A hand bilge pump has a round opening on top through which the owner clears blockages. I need its closure: it must open and shut with one wet hand and no tools. Measure from the top face of the neck, downward. The neck's bore is 76.4 mm and its outside 86.4. A greased 75 x 3 O-ring sits in a groove of the bore, 80.8 across, centred 3.4 down. Four catches, each 24 mm wide and 3 mm thick, stand in to radius 35.7, with undersides 10.8 down. The housing's shoulder is 7.3 down, and the pump's moving parts come up to 22 down. With the outlet blocked, 0.7 bar pushes up with 316 N. It lives in sun, salt water and diesel and sees -20 °C. Quantity is 20,000 a year.

A part turn is quicker than a thread and collects less grit, so this is a bayonet that opens in 45°. It is injection moulded in UV-stabilised polypropylene impact copolymer, with slides over the lugs.

The plug is 75.8 mm across, which leaves the O-ring 2.5 mm of its 3, a 17% squeeze from the side. Sealing then doesn't depend on how far the lid is turned. A 20° cone leads the plug into the ring.

The four inner lugs reach 74.6 mm, just inside the seated ring's 74.8, so they pass without cutting it. They overlap the catches by 1.6 mm over about 15 mm of flat, so 316 N gives 316/96 = 3.3 MPa. Each has a 7° ramp to start on and an end stop.

Outside, the cap is 94 mm with four finger lugs out to 110. They are steep on the side that the hand pushes to open.

The model, in FreeCAD:

```python
"""Lid, with Z up; the top face of the neck is at z = 131.3."""

import FreeCAD as App
import Part
from FreeCAD import Vector
from math import acos, asin, atan2, cos, degrees, radians, sin, tan

WALL = 3.5
DRAFT = 1
CORE_DRAFT = 0.6
BODY_TOP = 124
CATCH_DEEP = 2.5
CATCH_HALF = 12
LID_R, LID_LOW, LID_TOP, LID_WALL, LUG_R = 47, 124.3, 134.5, 3, 55
LID_RING = 37
LID_RECESS = 17
PLUG_R = 37.9
BAYONET_R, LEAD_IN, LUG_LEAD = 37.3, 20, 1.5  # the plug's lugs pass inside the ring; lead-in of plug and lugs
PLAY = 0.2


def slope(angle):
    return tan(radians(angle))


CEILING = BODY_TOP - WALL
QUARTERS = (0, 90, 180, 270)
ORIGIN, UP = Vector(0, 0, 0), Vector(0, 0, 1)


def cap_plan(z, inset):
    """The outline of the cap at height z, drawn in by inset, with its corners rounded"""
    r = 2
    steep = atan2(LUG_R - (LID_R - 3), 11 - 2.5)  # direction that the slanted side faces
    reach = LUG_R * cos(steep) + 2.5 * sin(steep)  # its distance from the axis
    start = asin((-3 - r) / (LID_R + r))
    end = steep - acos((reach + r) / (LID_R + r))

    rim = Part.makeCircle(LID_R - inset, Vector(0, 0, z), UP, degrees(end) - 90, degrees(start))
    root1 = Part.makeCircle(
        r + inset,
        Vector((LID_R + r) * cos(start), (LID_R + r) * sin(start), z),
        UP, 90, 180 + degrees(start),
    )
    tip1 = Part.makeCircle(r - inset, Vector(LUG_R - r, -3 + r, z), UP, 270, 360)
    tip2 = Part.makeCircle(
        r - inset,
        Vector(LUG_R - r, (reach - r - (LUG_R - r) * cos(steep)) / sin(steep), z),
        UP, 0, degrees(steep),
    )
    root2 = Part.makeCircle(
        r + inset,
        Vector((LID_R + r) * cos(end), (LID_R + r) * sin(end), z),
        UP, 180 + degrees(end), 180 + degrees(steep),
    )
    quarter = [
        rim,
        root1,
        Part.makeLine(root1.firstVertex().Point, tip1.firstVertex().Point),
        tip1,
        Part.makeLine(tip1.lastVertex().Point, tip2.firstVertex().Point),
        tip2,
        Part.makeLine(tip2.lastVertex().Point, root2.lastVertex().Point),
        root2,
    ]
    return Part.Wire([edge.rotated(ORIGIN, UP, angle) for angle in QUARTERS for edge in quarter])


under, waist, low = LID_TOP - LID_WALL, PLUG_R - CATCH_DEEP, CEILING - WALL

# Cap with four lugs, steep on the side that opens it
lid = Part.makeLoft(
    [cap_plan(LID_LOW, 0), cap_plan(LID_TOP, (LID_TOP - LID_LOW) * slope(DRAFT))], True, True
)
top = max(lid.Faces, key=lambda face: face.CenterOfMass.z)
lid = lid.makeFillet(1.7, top.Edges)

deep = under - LID_LOW
inset = deep * slope(DRAFT)
lid = lid.cut(Part.makeCone(LID_R - 2.6, LID_R - 2.6 - inset, deep, Vector(0, 0, LID_LOW)))
mouth = Part.makePolygon([
    Vector(LID_R, -0.5, LID_LOW),
    Vector(LUG_R - 2.6, -0.5, LID_LOW),
    Vector(LUG_R - 2.6, 1.2, LID_LOW),
    Vector(LID_R - 0.2, 5, LID_LOW),
    Vector(LID_R, -0.5, LID_LOW),
])
floor = Part.Face(mouth).makeOffset2D(-inset).translated(Vector(0, 0, deep))
pocket = Part.makeLoft([mouth, floor.Wires[0]], True, True)
for angle in QUARTERS:
    lid = lid.cut(pocket.rotated(ORIGIN, UP, angle))

# Recessed centre and ring line
base = Vector(0, 0, LID_TOP - 0.4)
ring = Part.makeCylinder(LID_RING + 0.5, 1, base).cut(Part.makeCylinder(LID_RING - 0.5, 1, base))
lid = lid.cut(ring)
lid = lid.cut(Part.makeCylinder(LID_RECESS, 1, base))

# Plug: a cone leads it into the O-ring; its four bayonet lugs, with a lead-in and an end stop, bear only the water's pressure
nose, cone_top = LID_LOW - 0.5, LID_LOW + (PLUG_R - BAYONET_R) / slope(LEAD_IN)
profile = Part.makePolygon([
    Vector(waist - 2.1, 0, low),
    Vector(waist - 0.1, 0, low),
    Vector(waist, 0, nose),
    Vector(BAYONET_R - (LID_LOW - nose) * slope(LEAD_IN), 0, nose),
    Vector(PLUG_R, 0, cone_top),
    Vector(PLUG_R + (under - cone_top) * slope(CORE_DRAFT), 0, under),
    Vector(waist - 2.25, 0, under),
    Vector(waist - 2.1, 0, low),
])
plug = Part.Face(profile).revolve(ORIGIN, UP, 360)
plug = plug.rotated(ORIGIN, UP, 22)  # the seam lies behind an end stop

stop_top = LID_LOW + PLAY
tip = BAYONET_R - LUG_LEAD * slope(LEAD_IN)
profile = Part.makePolygon([
    Vector(waist - 1, 0, low),
    Vector(tip, 0, low),
    Vector(BAYONET_R, 0, low + LUG_LEAD),
    Vector(BAYONET_R, 0, stop_top),
    Vector(waist - 1, 0, stop_top),
    Vector(waist - 1, 0, low),
])
half_ring = Part.Face(profile).revolve(ORIGIN, UP, 180).rotated(ORIGIN, UP, -90)

# Side view of a lug on +X: ramp, flat and end stop
side = Part.makePolygon([
    Vector(0, -CATCH_HALF, low),
    Vector(0, CATCH_HALF + 2.5, low),
    Vector(0, CATCH_HALF + 2.5, stop_top),
    Vector(0, CATCH_HALF, stop_top),
    Vector(0, CATCH_HALF, CEILING),
    Vector(0, -3, CEILING),
    Vector(0, -CATCH_HALF, CEILING - (CATCH_HALF - 3) * slope(7)),
    Vector(0, -CATCH_HALF, low),
])
catch = half_ring.common(Part.Face(side).extrude(Vector(LUG_R, 0, 0)))
catches = [catch.rotated(ORIGIN, UP, angle) for angle in QUARTERS]

result = lid.multiFuse([plug] + catches).removeSplitter()
Part.show(result)
```
